This is the visible front frame of a computer's drive bay. A carrier passes through it: front 114 x 27.5 mm, body 110.2 x 28.1 mm, able to ride up 0.6 mm.

Origin: middle of the front face, y rearward. Room is 149 x 41.3 mm; the steel body starts at y 5. Sheet 1 mm thick covers top and bottom at z ±20.55, with countersunk holes for 2.5 mm screws at x ±65.7 (top) and ±40 (bottom), all at y 16. The lid's 1 mm tips reach forward to y 2.5 at x ±54.9, z 15.85 to 18.

At x -65.7, z 0 sits a cam lock: M10 with flats 8.8 apart, 13.2 mm face, 12 mm ring nut bearing at y 5. At x 64.5 are two 3 mm lamps (z 11.3 and 2.2), a pinhole switch (z -4.8) and a 4.6 mm button (z -11.6). Their board's front is at y 7, with screws at x 69, z 6.7 and -8. A lever tooth and a rail end need the room behind the right side from y 2, within z ±10.3. UL 94 V-0; 20,000 a year.

So many holes, seats and bosses in one visible piece call for injection moulding. PC-ABS V0 gives the fire rating. The face is 2 mm thick and the skirt 1.5 mm.

The opening is 115.2 x 28.6 mm. A carrier that rides up reaches z 14.65, while the opening's edge is at 14.3, so it would catch on the way out. A 25 degree chamfer behind the upper edge leads it down.

The lock needs support up to its nut, so the material round it stays full depth, to y 5. A double-flat hole stops the lock from turning, and a 0.4 mm recess takes its face.

Four cored lugs reach back inside the steel sheet to the screws at y 16, with 2 mm pilot holes. They need one slide above and one below. Two bosses hold the board at y 7. Ribs lie over the lid's tips, and the back is cored out on the right for tooth and rail. Draft is 0.5 to 1 degree on the outside, the lugs, the bosses and the openings for carrier and lock. The pocket behind the face is 3 mm deep, and straight walls would drag on the mould's core. They have 0.5 degree, which widens the pocket by 0.03 mm a side towards the rear. Tooth and rail keep their full room at y 2, and the lock's seat is still 13.5 mm across under the 12 mm nut.

The model, in FreeCAD:

```python
"""Bezel."""

import math

import FreeCAD as App
import Part
from FreeCAD import Vector

HEIGHT = 41.1
TOP = HEIGHT / 2
SHEET = 1
BEZEL_W, BEZEL_D = 147.6, 5
RAIL_X = 55.4
LEAD_IN = 25
LID_TIP_Z = (15.85, 18)
FACE, SKIRT = 2, 1.5  # walls
OPENING_W, OPENING_H = 115.2, 28.6
STILE_X = (BEZEL_W + OPENING_W) / 4
LUG_SCREW_Y = 16
LUG_W, LUG_H, LUG_PILOT, LOWER_LUG_X = 6, 5.1, 2, 40
LAMP_X = 64.5
LAMP_Z = (11.3, 2.2)
LAMP_D = 3
PINHOLE_Z, PINHOLE_D = -4.8, 2
BUTTON_Z = -11.6
BUTTON_D = 4.6
DRAFT = 1
LOCK_FACE_D = 13.2
LOCK_SINK = 0.4
LOCK_D = 10
LOCK_FLATS = 8.8
LEDGE_GAP = 20.6
PANEL_DRAFT = 0.5
FRONT_BOARD_Y = 7
FRONT_SCREW_X = 69
FRONT_SCREW_Z = (-8, 6.7)
SIDES = (-1, 1)

ORIGIN = Vector(0, 0, 0)
X_AXIS, REAR, UP = Vector(1, 0, 0), Vector(0, 1, 0), Vector(0, 0, 1)


def block(width, height, y, end, x=0, z=0, draft=PANEL_DRAFT):
    """A block centred on (x, z), with its full section at depth y; it narrows towards end."""
    inset = abs(end - y) * math.tan(math.radians(draft))
    (y1, i1), (y2, i2) = sorted([(y, 0), (end, inset)])
    w, h = width / 2, height / 2
    return Part.makeWedge(
        x - w + i1, y1, z - h + i1, z - h + i2, x - w + i2,
        x + w - i1, y2, z + h - i1, z + h - i2, x + w - i2,
    )


def rounded(width, height, r, z=0):
    """A rectangle with corner radius r."""
    x, y = width / 2 - r, height / 2 - r
    centres = ((x, y), (-x, y), (-x, -y), (x, -y))
    arcs = [
        Part.makeCircle(r, Vector(cx, cy, z), UP, 90 * i, 90 * i + 90)
        for i, (cx, cy) in enumerate(centres)
    ]
    edges = []
    for arc, following in zip(arcs, arcs[1:] + arcs[:1]):
        side = Part.makeLine(arc.Vertexes[-1].Point, following.Vertexes[0].Point)
        edges += [arc, side]
    return Part.Wire(edges)


def rounded_block(width, height, r, depth, draft):
    """A block with rounded corners, on the XY plane; it narrows upwards."""
    inset = depth * math.tan(math.radians(draft))
    base = rounded(width, height, r)
    end = rounded(width - 2 * inset, height - 2 * inset, r - inset, depth)
    return Part.makeLoft([base, end], True, True)


TOP_SCREWS = [Vector(s * STILE_X, LUG_SCREW_Y, TOP) for s in SIDES]
BOTTOM_SCREWS = [Vector(s * LOWER_LUG_X, LUG_SCREW_Y, -TOP) for s in SIDES]


def bezel_lug():
    """A cored lug, under its screw's seat."""
    root, edge = FACE - LUG_SCREW_Y, BEZEL_D - LUG_SCREW_Y
    body = block(
        LUG_W, LUG_H + SHEET / 2, root, LUG_W / 2, z=-(SHEET + LUG_H + SHEET / 2) / 2
    )
    step = Part.makeBox(2 * LUG_W, LUG_W - edge, SHEET, Vector(-LUG_W, edge, -SHEET))
    front, back = edge + 0.2, -LUG_W / 2
    core = rounded_block(LUG_W - 2 * SKIRT, back - front, 0.5, LUG_H - SKIRT, DRAFT)
    core = core.rotated(ORIGIN, X_AXIS, 180).translated(Vector(0, (front + back) / 2, -SHEET))
    pilot = Part.makeCylinder(LUG_PILOT / 2, 2 * LUG_H, Vector(0, 0, -2 * LUG_H))
    return body.cut(step).cut(core).cut(pilot)


pocket, lug = BEZEL_D - FACE, bezel_lug()
bezel = block(BEZEL_W, HEIGHT, BEZEL_D, 0, draft=DRAFT)
bezel = bezel.makeFillet(0.5, [e for e in bezel.Edges if e.CenterOfMass.y < BEZEL_D - 0.1])

# cored out from behind; the pocket has its nominal size at the face, and widens towards the rear
spread = 2 * pocket * math.tan(math.radians(PANEL_DRAFT))
core_w, core_h = BEZEL_W - 2 * SKIRT + spread, HEIGHT - 2 * SKIRT + spread
core = rounded_block(core_w, core_h, 0.5 + spread / 2, pocket, PANEL_DRAFT)
core = core.rotated(ORIGIN, X_AXIS, 90).translated(Vector(0, BEZEL_D, 0))
# the wall round the opening, and a seat for the lock's nut
surround = block(OPENING_W + 2 * SKIRT, OPENING_H + 2 * SKIRT, FACE, BEZEL_D)
nut_w = 2 * (LOCK_D / 2 + 1.8)
nut_seat = block(nut_w, nut_w, FACE, BEZEL_D, x=-STILE_X)
nut_seat = nut_seat.common(nut_seat.rotated(Vector(-STILE_X, 0, 0), REAR, 45))
# room for the handle's heel and the rail's flared end
room = block(
    STILE_X - OPENING_W / 2 + SKIRT + spread,
    LEDGE_GAP + spread,
    BEZEL_D,
    FACE,
    x=(OPENING_W / 2 - SKIRT + STILE_X) / 2,
)
core = core.cut(surround).cut(nut_seat).fuse(room)
# ribs over the lid's tips
rib_z = LID_TIP_Z[1] + 0.05
for s in SIDES:
    rib = block(
        SKIRT, TOP - rib_z, FACE, BEZEL_D, x=s * (RAIL_X - SHEET / 2), z=(rib_z + TOP) / 2
    )
    core = core.cut(rib)
bezel = bezel.cut(core.removeSplitter())

for place in TOP_SCREWS:
    bezel = bezel.fuse(lug.translated(place))
for place in BOTTOM_SCREWS:
    bezel = bezel.fuse(lug.rotated(ORIGIN, REAR, 180).translated(place))

# bosses for the front board
boss_h = FRONT_BOARD_Y - FACE
boss_tip = 2.3 - boss_h * math.tan(math.radians(DRAFT))
for z in FRONT_SCREW_Z:
    boss = Part.makeCone(2.3, boss_tip, boss_h, Vector(FRONT_SCREW_X, FACE, z), REAR)
    pilot = Part.makeCylinder(
        1.75 / 2, FRONT_BOARD_Y - SKIRT, Vector(FRONT_SCREW_X, SKIRT, z), REAR
    )
    bezel = bezel.fuse(boss).cut(pilot)

# the openings widen towards the rear
flare = BEZEL_D * math.tan(math.radians(PANEL_DRAFT))
opening = rounded_block(
    OPENING_W + 2 * flare, OPENING_H + 2 * flare, 0.4 + flare, BEZEL_D + 1, PANEL_DRAFT
)
opening = opening.rotated(ORIGIN, X_AXIS, 90).translated(Vector(0, BEZEL_D, 0))
bezel = bezel.cut(opening).removeSplitter()
rim = []
for edge in bezel.Edges:
    c = edge.CenterOfMass
    if abs(c.y) < 0.1 and abs(c.x) < OPENING_W / 2 + 1 and abs(c.z) < OPENING_H / 2 + 1:
        rim.append(edge)
bezel = bezel.makeFillet(0.4, rim)

# a chamfer leads a lifted carrier out
lead = SKIRT * math.tan(math.radians(LEAD_IN))
bezel = bezel.cut(
    block(
        OPENING_W - 2 * SKIRT + 2 * lead,
        OPENING_H / 2 + 2 * lead,
        BEZEL_D,
        BEZEL_D - SKIRT,
        z=OPENING_H / 4,
        draft=LEAD_IN,
    )
)

# the lock's sunk face and double-D hole
bezel = bezel.cut(
    Part.makeCylinder(LOCK_FACE_D / 2 + 0.3, LOCK_SINK, Vector(-STILE_X, 0, 0), REAR)
)
lock_d, lock_flats = LOCK_D + 0.1 + 2 * flare, LOCK_FLATS + 0.1 + 2 * flare
lock_tip = lock_d / 2 - (BEZEL_D + 1) * math.tan(math.radians(PANEL_DRAFT))
lock_hole = Part.makeCone(
    lock_tip, lock_d / 2, BEZEL_D + 1, Vector(-STILE_X, -1, 0), REAR
).common(block(lock_flats, lock_d + 1, BEZEL_D, -1, x=-STILE_X))
bezel = bezel.cut(lock_hole)

for z, d in (
    (LAMP_Z[0], LAMP_D + 0.1),
    (LAMP_Z[1], LAMP_D + 0.1),
    (PINHOLE_Z, PINHOLE_D),
    (BUTTON_Z, BUTTON_D + 0.3),
):
    bezel = bezel.cut(Part.makeCylinder(d / 2, FACE, Vector(LAMP_X, 0, z), REAR))

result = bezel.removeSplitter()
Part.show(result)
```
